Please design the hand screw that holds the air filter door of a bench chiller. The door comes off monthly, without tools, and the screw must not get lost.

Measured inward from the outside face of the door's tab:
- the tab is 1.5 mm thick, 18 mm wide and tapped M3 right through;
- the case wall behind it has a 9 mm hole;
- a fixed plate begins at 9.5 mm, and its M3 nut has thread from 10.1 to 12.5 mm.

When undone, the screw must clear the plate and still hang in the tab. Fingers, often wet from washing the filter, turn it with up to 0.2 N·m. It is used indoors. We build 2,000 chillers a year with one screw each.

The screw has to let go of the nut but not of the door. So only its last 5.5 mm is threaded M3, and the 8.5 mm above is turned down to 2.3 mm, which slides freely through the tapped tab. The screw can then draw back 8.5 − 1.5 = 7 mm before its thread meets the tab. It leaves the nut after 14 − 10.1 = 3.9 mm, just under eight turns, and clears the plate after 14 − 9.5 = 4.5 mm; the fingers pull it the last 0.6 mm. To take it out altogether, one screws it on through the tab.

At 14 mm long it fills the whole thread of the nut. The weakest section is the 2.3 mm neck: 0.2 N·m gives 16 × 200 / (π × 2.3³) = 84 MPa in shear, which half-hard brass bears.

The head is 10 mm across and knurled for wet fingers. A 7 mm collar seats on the tab and holds the head 3.5 mm off it. Brass C360 turns and knurls easily from bar and does not rust.

The part in build123d (millimetres):

```python
"""Thumb screw. M3, with a knurled head. Once screwed through the door's tab, it stays captive there by its long neck."""

from build123d import *

KNOB_D, KNOB_H, KNOB_NECK, KNOB_NECK_H = 10, 7, 7, 3.5
THUMB_L = 14
THUMB_RELIEF = 8.5
THUMB_CORE = 2.3


def turned(*profile):
    """The (radius, z) outline revolved about z."""
    with BuildPart() as part:
        with BuildSketch(Plane.XZ):
            Polygon(*profile, align=None)
        revolve(axis=Axis.Z)
    return part.part


r, core, edge = KNOB_D / 2, THUMB_CORE / 2, 0.4

result = turned((0, -THUMB_L), (1.5 - edge, -THUMB_L), (1.5, edge - THUMB_L), (1.5, -THUMB_RELIEF), (core, -THUMB_RELIEF), (core, 0),
              (KNOB_NECK / 2, 0), (KNOB_NECK / 2, KNOB_NECK_H), (r - edge, KNOB_NECK_H), (r, KNOB_NECK_H + edge), (r, KNOB_H), (0, KNOB_H))
```
